This wall closes the left side of a low driverless vehicle's welded frame, with its outer face 255 mm from the centre line; x runs from mid-length toward the tail and z from the floor. It stands on a base plate (top at z = 48, edge 260 mm out, ends half-round from x = ±525) and meets end walls whose outer faces lie at x = ±606 and reach 215 mm out, with an M5 screw's hole 209 mm out at z = 192, and four 6 mm bulkheads centred at x = ±163 and ±375, each with a 30 mm high tab at z = 255. A data link looks out through 86 x 66 mm at x = 201, z = 153, held by M3 screws at ±50 and ±71 along and ±32 up, and a sounder's 26 mm mouth sits at x = 301, z = 130; an M6 screw with a lock nut goes through the wall at mid-length, z = 195; a hood covers everything above z = 201 up to its ceiling at 322, its cross beams stand over the wall at x = ±541, z = 209, and 60 walls are needed a year.

The wall has to locate four bulkheads and follow a base with round ends, so I laser-cut it from 4 mm S235 and bend it; no tool is needed for 60 a year. At x = ±493 it turns in, because at x = ±610 the base is only 246 mm wide from the centre line and a straight wall would overhang it. The corner then stands at 227 mm. A 32 mm return at each end laps the end wall by 20 mm and has a 5.5 mm screw hole.

Slots of 6.4 x 30.4 mm take the bulkheads' tabs and set the frame up for welding. The top is at 312 mm in the middle, under the hood's ceiling, and drops to 208 mm at the ends, 1 mm below the beams' feet. Three windows, 64 mm high, lie where the hood hides them and save about 1.1 kg. The openings for link and sounder are cut in the same run. A 6.6 mm hole sits at mid-length.

The model, in build123d:

```python
"""Left wall."""

from build123d import *

WIDTH = 550
BASE_TOP = 48
WALL_T, WALL_Y, CREASE_X, CORNER_X, CORNER_Y, SEAM_Y = 4, 255, 493, 610, 227, 195
WALL_TOP, WALL_STEP_X, WALL_END_TOP = 312, (420, 470), 208
WALL_WINDOWS = ((0, 260), (-269, 150), (269, 150))  # place and length, under the hood
WALL_WINDOW_Z, WALL_WINDOW_H = 254, 64
SKIRT_SCREW_Z, CORNER_SCREW = 195, (209, 192)
WINDOW_AT, WINDOW = (201, 153), (86, 66)
WINDOW_SCREWS = [(WINDOW_AT[0] + x, WINDOW_AT[1] + z) for x in (-71, -50, 50, 71) for z in (-32, 32)]
PORT_AT, PORT_D = (301, 130), 26
TAB_PLAY = 0.2
WALL_TAB = 30
WALL_TAB_Z = 255
BULKHEAD_T = 6
INNER_X, OUTER_X = 160, 372
HOOD_TIP = 770
UP = (0, 0, 1)
CLEARANCE = {3: 3.4, 4: 4.5, 5: 5.5, 6: 6.6, 8: 9}


def offset_line(points, distance):
    """The polyline that runs at that distance to the left."""
    points = [Vector(p) for p in points]
    lefts = [Vector(UP).cross(b - a).normalized() for a, b in zip(points, points[1:])]
    return [p + (a + b) * distance / (1 + a.dot(b)) for p, a, b in zip(points, [lefts[0], *lefts], [*lefts, lefts[-1]])]


def bent(points, thickness, radius):
    """Section of a bent sheet: one face runs through the points, the metal lies to its left."""
    near, far = [Vector(p) for p in points], offset_line(points, thickness)
    with BuildSketch() as section:
        with BuildLine():
            Polyline(*near, *far[::-1], close=True)
        make_face()
        for k in range(1, len(near) - 1):
            turns_left = (near[k] - near[k - 1]).cross(near[k + 1] - near[k]).Z > 0
            for corner, r in ((near[k], radius + thickness * turns_left), (far[k], radius + thickness * (not turns_left))):
                fillet(section.vertices().sort_by_distance(corner)[0], r)
    return section.sketch


def outline(points, radius=0):
    """A closed polygon, its corners rounded."""
    with BuildSketch() as shape:
        with BuildLine():
            Polyline(*points, close=True)
        make_face()
        if radius:
            fillet(shape.vertices(), radius)
    return shape.sketch


def discs(table):
    """Circles, from a table of diameter: places."""
    with BuildSketch() as shape:
        for d, places in table.items():
            with Locations(*places):
                Circle(d / 2)
    return shape.sketch


WALL_LINE = [(-CORNER_X, -SEAM_Y), (-CORNER_X, -CORNER_Y), (-CREASE_X, -WALL_Y), (CREASE_X, -WALL_Y), (CORNER_X, -CORNER_Y), (CORNER_X, -SEAM_Y)]
with_window = True

top = [(WALL_STEP_X[0], WALL_TOP), (WALL_STEP_X[1], WALL_END_TOP), (HOOD_TIP, WALL_END_TOP), (HOOD_TIP, 0)]
with BuildPart() as wall:
    with BuildSketch(Plane.XY.offset(BASE_TOP)):
        add(bent(WALL_LINE, WALL_T, WALL_T))
    extrude(amount=WALL_TOP)
    with BuildSketch(Plane.XZ):
        add(outline(top + [(-x, z) for x, z in top[::-1]], 10))
        for x, length in WALL_WINDOWS:
            with Locations((x, WALL_WINDOW_Z)):
                RectangleRounded(length, WALL_WINDOW_H, 15, mode=Mode.SUBTRACT)
        with Locations(*[(s * (x + BULKHEAD_T / 2), WALL_TAB_Z) for x in (INNER_X, OUTER_X) for s in (-1, 1)]):
            Rectangle(BULKHEAD_T + 2 * TAB_PLAY, WALL_TAB + 2 * TAB_PLAY, mode=Mode.SUBTRACT)
        add(discs({CLEARANCE[6]: [(0, SKIRT_SCREW_Z)]}), mode=Mode.SUBTRACT)
        if with_window:
            with Locations(WINDOW_AT):
                RectangleRounded(*WINDOW, 5, mode=Mode.SUBTRACT)
            add(discs({PORT_D: [PORT_AT], CLEARANCE[3]: WINDOW_SCREWS}), mode=Mode.SUBTRACT)
    extrude(amount=WIDTH, mode=Mode.INTERSECT)
    with BuildSketch(Plane.YZ):
        add(discs({CLEARANCE[5]: [(-CORNER_SCREW[0], CORNER_SCREW[1])]}))
    extrude(amount=HOOD_TIP, both=True, mode=Mode.SUBTRACT)

result = wall.part
```
